This cover closes the left side of a racing quadcopter's electronics bay against grass and lets a row of lights shine out. From the craft's middle, with z 0 at the arms' underside, two 5 mm posts stand at x 13, y ±26, from z 8 to 31, and the cover is fitted before the top plate goes on at z 31. Beside the front post, at y -26, the lower circuit board has an ear that ends at x 8.8, y -25.6, its corner rounded to a 1 mm radius, and lies at z 12 to 13.6. The circuit boards reach x 22 and motor wires x 22.5; the wires enter low at both ends, below z 12.3. A light strip of 28 x 5 x 0.8 mm is glued inside. A 20 mm battery strap passes under the top plate at y 0, and a video unit starts at y 33.2. It must not rattle, and crashes are routine. The yearly number is 2,000.

Light has to pass and the cover has to survive knocks, which points to tinted polycarbonate. At 2,000 a year an injection mould gives the thin curved shell in one shot.

The wall is 1.2 mm thick, with its outer face at x 26, so the boards keep about 2 mm of air from it. The front eye is closer: it passes the lower board's ear by 0.5 mm. Three raised ribs run along the outside. Two small pads inside hold the light strip 1.4 mm off the wall, behind a lens 25 mm long that stands 0.9 mm proud.

An eye with a 5.2 mm bore slides over each post. The rear eye is slit by 1.6 mm and pinched by an M2 thread-forming screw, which stops rattling with a single fastener. Its lugs end just short of the video unit.

Webs tie the eyes to the end walls. Solid ones would be about 4 mm through against a wall of 1.2 mm, and would sink and hold voids just where a crash loads them. So each web has a three-cornered pocket 4.8 mm deep from below, which leaves walls of about 1.3 mm; it takes a side core, as the eyes' bores do.

The lower corners are left open for the motor wires. The top edge has a notch, 20 mm wide at its floor and wider above, where the strap passes. Its sides have 1° of draft.

The model, in build123d:

```python
"""Guard left."""

import functools
import math
from build123d import *

ARM_T = 6
MIDDLE_T = 2
POST_L = 23
Z_DECK = ARM_T + MIDDLE_T
Z_TOP = Z_DECK + POST_L
POST_X, POST_Y = 13, 26
M2_CLEAR = 2.2
DRAFT = 1
GUARD_X, GUARD_WALL = 26, 1.2
GUARD_PLAN_HALF = [(GUARD_X, 17.5), (POST_X, 31.8)]
GUARD_SECTION = [(22.5, 7.5), (GUARD_X, 12), (GUARD_X, 27.2), (20, Z_TOP)]
GUARD_RIBS, GUARD_RIB_H = (13.2, 17.2, 21.2), 0.7
GUARD_NOTCH = (24, 28.8)
GUARD_END_X, GUARD_END_Z, GUARD_ROOF_X = 15.6, (12.3, 25), 17.3
EYE_D, EYE_BORE, FRONT_EYE_Z, REAR_EYE_Z = 7.8, 5.2, (13, 19), (22, 28)
WEB_POCKET, WEB_POCKET_DEEP = [(16, 23.3), (19, 23.3), (17, 25.5)], 4.8  # leaves the webs about as thin as the wall
PINCH_Y, PINCH_SLIT, PINCH_T, PINCH_END = 30.3, 1.6, 3.2, 32.4  # ahead of a 33.5 mm video unit
PINCH_BOSS, PINCH_PILOT = 6, 1.7
LENS = (25, 3.4, 0.9)
USB_WINDOW, USB_Z = (13.2, 7), 23.6  # passes a USB-C plug's 12.35 x 6.5 body; on the right side
STRIP = (28, 5, 0.8)
STRIP_X = 22.6
STRIP_Z = 17.2
UP = (Align.CENTER, Align.CENTER, Align.MIN)
SIDES = (1, -1)


def outline(corners, radius=0.0):
    """A face in XY through the corners, each rounded by its own radius or the general one."""
    if sum(a[0] * b[1] - a[1] * b[0] for a, b in zip(corners, [*corners[1:], corners[0]])) < 0:
        corners = corners[::-1]
    points, bends = [Vector(c[0], c[1]) for c in corners], []
    for k, corner in enumerate(corners):
        here, r = points[k], corner[2] if len(corner) > 2 else radius
        back, on = (points[k - 1] - here).normalized(), (points[(k + 1) % len(points)] - here).normalized()
        half = math.radians(back.get_angle(on)) / 2
        run = r / math.tan(half)
        bends.append((here + back * run, here + (back + on).normalized() * (r / math.sin(half) - r), here + on * run) if run > 1e-3 else (here,))
    edges = []
    for bend, following in zip(bends, bends[1:] + bends[:1]):
        if len(bend) == 3:
            edges.append(Edge.make_three_point_arc(*bend))
        edges.append(Edge.make_line(bend[-1], following[0]))
    return Face(Wire(edges))


def both_flanks(half):
    return [*half, *((c[0], -c[1], *c[2:]) for c in reversed(half) if c[1])]


def side_view(corners, x, radius=0.0):
    return Plane.YZ.offset(x) * outline(corners, radius)


def level(corners, z, radius=0.0):
    return Plane.XY.offset(z) * outline(corners, radius)


def guard_plan(grow=0.0):
    (x0, y0), (x1, y1) = GUARD_PLAN_HALF
    slope = (y1 - y0) / (x0 - x1)
    out = grow * math.hypot(1, slope)
    return both_flanks([(x0 + grow, y0 + out - slope * grow, 2 + grow), (x1 - 3, y1 + out + 3 * slope, 0)])


def guard_section(inset=0.0):
    """The section (x, z), carried straight on toward the craft's middle."""
    low, knee, brow, top = GUARD_SECTION
    down, up = (knee[1] - low[1]) / (knee[0] - low[0]), (top[1] - brow[1]) / (brow[0] - top[0])
    z0, z1 = knee[1] + inset * (math.hypot(1, down) - down), brow[1] - inset * (math.hypot(1, up) - up)
    x = GUARD_X - inset
    low_z, top_z = z0 - down * (x - low[0]), z1 + up * (x - top[0])
    return [(0, low_z), (low[0], low_z), (x, z0, 2 - inset), (x, z1, 2 - inset), (top[0], top_z), (0, top_z)]


@functools.cache
def guard_hull(inset=0.0):
    with BuildPart() as hull:
        extrude(Plane.XZ * outline(guard_section(inset)), 40, both=True)
        extrude(outline(guard_plan(-inset)), 40, mode=Mode.INTERSECT)
        if not inset:
            for z in GUARD_RIBS:
                extrude(level(guard_plan(GUARD_RIB_H), z), GUARD_RIB_H + 0.2, both=True, taper=45)
            with BuildSketch(Plane.YZ.offset(GUARD_X - 0.5)):
                with Locations((0, STRIP_Z)):
                    SlotOverall(LENS[0], LENS[1])
            extrude(amount=LENS[2] + 0.5, taper=10)
    return hull.part


hand = 1

low, top = GUARD_SECTION[0], GUARD_SECTION[-1]
keep = [(low[0], low[1] - 1), (low[0], GUARD_END_Z[0]), (GUARD_END_X, GUARD_END_Z[0] + 0.3), (GUARD_END_X, GUARD_END_Z[1]), (GUARD_ROOF_X, GUARD_END_Z[1] + 2), (GUARD_ROOF_X, top[1] + 1), (30, top[1] + 1), (30, low[1] - 1)]
with BuildPart() as shell:
    add(guard_hull())
    add(guard_hull(GUARD_WALL), mode=Mode.SUBTRACT)
    extrude(Plane.XZ * outline(keep), 40, both=True, mode=Mode.INTERSECT)
    half = GUARD_NOTCH[0] / 2  # the battery strap passes here
    extrude(side_view([(-half + 2, GUARD_NOTCH[1]), (half - 2, GUARD_NOTCH[1]), (half + 2, Z_TOP + 2), (-half - 2, Z_TOP + 2)], 30, 1), -20, taper=-DRAFT, mode=Mode.SUBTRACT)
    for i in SIDES:  # pads for the light strip
        with BuildSketch(Plane.YZ.offset(GUARD_X - GUARD_WALL)):
            with Locations((i * (STRIP[0] / 2 - 0.6), STRIP_Z)):
                Rectangle(1.2, STRIP[1])
        extrude(amount=STRIP_X + STRIP[2] - GUARD_X + GUARD_WALL)
    for y, (z0, z1), end in ((-POST_Y, FRONT_EYE_Z, 0), (POST_Y, REAR_EYE_Z, PINCH_END - POST_Y)):
        with BuildPart(mode=Mode.PRIVATE) as eye:
            with BuildSketch(Plane((POST_X, y, z0))):
                Circle(EYE_D / 2)
                if end:
                    Polygon((-3.2, 0), (PINCH_T, 0), (PINCH_T, end), (0, end + 0.1), (-PINCH_BOSS, end - 0.1), (-PINCH_BOSS, 2.2), (-3.2, 2.1), align=None)
            extrude(amount=z1 - z0)
            extrude(side_view([(y - 6, z0), (y + (end or 6) + 0.1, z0, end / 4), (y + (end or 6) + 0.1, z1, end / 4), (y - 6, z1)], POST_X), PINCH_BOSS, both=True, taper=DRAFT, mode=Mode.INTERSECT)
        add(eye.part)
        with BuildPart(mode=Mode.PRIVATE) as web:  # ties the eye to the end wall
            extrude(side_view([(y - EYE_D / 2, z0), (y + EYE_D / 2, z0), (y + EYE_D / 2, z1), (y - EYE_D / 2, z1)], POST_X), GUARD_X, taper=-DRAFT)
            add(guard_hull(), mode=Mode.INTERSECT)
        add(web.part)
        # the web is cored from below
        extrude(level([(u, math.copysign(v, y)) for u, v in WEB_POCKET], z0 - 0.5, 0.2), WEB_POCKET_DEEP + 0.5, taper=DRAFT, mode=Mode.SUBTRACT)
    for y in (POST_Y, -POST_Y):
        with Locations((POST_X, y, 0)):
            Cylinder(EYE_BORE / 2, Z_TOP, align=UP, mode=Mode.SUBTRACT)
    with Locations((POST_X, PINCH_Y, 0)):
        Box(PINCH_SLIT, 2 * (PINCH_Y - POST_Y), Z_TOP, align=UP, mode=Mode.SUBTRACT)
    for d, way in ((M2_CLEAR, 1), (PINCH_PILOT, -1)):
        with BuildSketch(Plane.YZ.offset(POST_X)):
            with Locations((PINCH_Y, sum(REAR_EYE_Z) / 2)):
                Circle(d / 2)
        extrude(amount=PINCH_BOSS * way, mode=Mode.SUBTRACT)
    if hand < 0:
        with BuildSketch(Plane.YZ.offset(30)):
            with Locations((0, USB_Z)):
                RectangleRounded(*USB_WINDOW, 2)
        extrude(amount=-10, taper=-DRAFT, mode=Mode.SUBTRACT)
        mirror(about=Plane.YZ, mode=Mode.REPLACE)

result = shell.part
```
